Grips a 2 mm drive rod and pulls a small table along with it.

- Datum: rod axis at the clamp's middle; y along the rod, z up.
- Two liner halves, 2.98 mm outside diameter, with 4.02 mm between their end lips. They need 11 N on the rod, and it must hardly fall as they wear.
- Coil spring, 2.8 mm across, 2.9 mm long as fitted, giving 4.8 N. It is held by an M1.6 x 6 screw at x 4.7, and the table has a recess for the head there.
- Table: roof at z 3.8, but 3.0 right of x -0.2; M1.6 screw from above at x -2.5, through a shim ring 3 mm across and 0.5 thick.
- Magnetic scale, 3 x 16 x 0.5 mm: top at z -2.9, centre at x -3.2, y 1.1. The grip must not move it.
- Room: x -5 to 8.4. Above z -2.7 a fixed motor reaches y -5.4, and y -2.6 between x -1.5 and 1.5. A wall stands at y 2.3 right of x 2.1.
- 300 a year.

The spring gives 4.8 N and the liners need 11, so the clamp has to be a lever. The lower jaw hangs on a leaf 0.15 mm thick, 3.4 mm to the left of the rod, and the spring acts 8.1 mm from the leaf: 4.8 x 8.1 / 3.4 = 11.4 N. The screw passes freely through the upper jaw and threads into the lower one, and the spring pushes up its head.

A leaf has no play and needs no pin, but it must be springy, so the part is 17-4PH. It is milled and tapped solid, age-hardened, and then the wire cuts the 3 mm bore, the jaws and the leaf. The slits are 0.5 mm wide.

The scale's arm, 14 x 3 x 0.8 mm, hangs from the fixed jaw on a 0.7 mm wall, so gripping doesn't shift it. It stops at y -4.9, short of the motor, and the thinner scale runs on below. A recess 0.3 mm deep centres the shim ring.

The model, in build123d:

```python
"""Clamp. The spring lifts the preload screw and with it the lower jaw: the liner presses with 11 N and slips at 4.5 N."""

from build123d import *

M1_6, M1_6_PITCH, M1_6_CLEAR = 1.6, 0.35, 1.8
OFFSET = 6
TRAVEL = 2 * OFFSET
GUIDE_Z = 2.2
GUIDE_H = 6
LEDGE_Z = 3.7
RAIL_GROOVE = 0.4
TABLE_Z = GUIDE_Z + GUIDE_H - RAIL_GROOVE
POCKET_DEPTH = 2.4
TIE_X = 3.3
MOTOR_X = 5.8
SHELL_H = 5.4
WIRE_R = 0.15
AXIS_Z = LEDGE_Z + SHELL_H / 2
LINER_D = 3
CLAMP_L, CLAMP_LEFT, CLAMP_RIGHT, CLAMP_BOTTOM = 4, -4.7, 6.4, -2.9
RING_T = 0.5
RING_SEAT_D, RING_SEAT = 3.1, 0.3
CLAMP_TOP = TABLE_Z + POCKET_DEPTH - RING_T + RING_SEAT - AXIS_Z
SLIT, HANGER_T, LEAF_T, LEAF_Z = 0.5, 0.7, 0.15, -1.2
SHOULDER_X, SHOULDER_Z, STEP_X, STEP_Z, SPRING_X, TIE_THREAD = -0.5, 2.4, 1.9, 0.8, 4.7, 2.8
POLE_PAIR = 2
SCALE_W = 3
SCALE_L = TRAVEL + 2 * POLE_PAIR
SCALE_Y = 1.1
SCALE_ARM_L, SCALE_ARM_T = 14, 0.8
SCALE_X, SCALE_ARM_Y = CLAMP_LEFT + SCALE_W / 2, SCALE_Y + (SCALE_L - SCALE_ARM_L) / 2
ON_FLOOR = (Align.CENTER, Align.CENTER, Align.MIN)


def outline(*corners):
    """A face through the corners (x, y) or (x, y, radius)."""
    with BuildSketch(mode=Mode.PRIVATE) as face:
        Polygon(*[c[:2] for c in corners], align=None)
        for x, y, r in (c for c in corners if len(c) == 3):
            fillet(face.vertices().sort_by_distance((x, y, 0))[0], r)
    return face.sketch


def clamp_slits():
    """Two cuts in x and z, above and below the lower jaw; the leaf on which it hangs stands between them."""
    hanger, arm, out, half = CLAMP_LEFT + HANGER_T, CLAMP_LEFT + SCALE_W, CLAMP_RIGHT + SLIT, SLIT / 2
    left, right, jaw, below = hanger + SLIT, hanger + SLIT + LEAF_T, CLAMP_BOTTOM + SCALE_ARM_T, CLAMP_BOTTOM - SLIT
    return ([(right, LEAF_Z, WIRE_R), (right + SLIT, LEAF_Z, WIRE_R), (right + SLIT, -half), (out, -half), (out, half),
             (right, half, WIRE_R)],
            [(hanger, jaw, WIRE_R), (arm, jaw), (arm, below), (out, below), (out, jaw), (arm + SLIT, jaw),
             (arm + SLIT, jaw + SLIT, WIRE_R), (left, jaw + SLIT), (left, half, WIRE_R), (hanger, half, WIRE_R)])


with BuildPart() as clamp:
    with BuildSketch(Plane.XZ):  # jaws
        add(outline((CLAMP_LEFT, CLAMP_BOTTOM), (CLAMP_RIGHT, CLAMP_BOTTOM), (CLAMP_RIGHT, STEP_Z), (STEP_X, STEP_Z),
                    (STEP_X, SHOULDER_Z), (SHOULDER_X, SHOULDER_Z), (SHOULDER_X, CLAMP_TOP), (CLAMP_LEFT, CLAMP_TOP)))
        for slit in clamp_slits():
            add(outline(*slit), mode=Mode.SUBTRACT)
    extrude(amount=CLAMP_L / 2, both=True)
    with Locations((SCALE_X, SCALE_ARM_Y, CLAMP_BOTTOM)):  # the scale's arm hangs from the fixed jaw
        Box(SCALE_W, SCALE_ARM_L, SCALE_ARM_T, align=ON_FLOOR)
    with Locations(Plane.XZ):
        Hole(LINER_D / 2)
    with Locations((TIE_X - MOTOR_X, 0, CLAMP_TOP)):
        CounterBoreHole(M1_6 / 2, RING_SEAT_D / 2, RING_SEAT, TIE_THREAD)
        Hole((M1_6 - M1_6_PITCH) / 2, CLAMP_TOP)
    with Locations((SPRING_X, 0)):  # the preload screw passes freely through the upper jaw
        Hole(M1_6 / 2)
        Cylinder(M1_6_CLEAR / 2, STEP_Z, align=ON_FLOOR, mode=Mode.SUBTRACT)

result = clamp.part
```
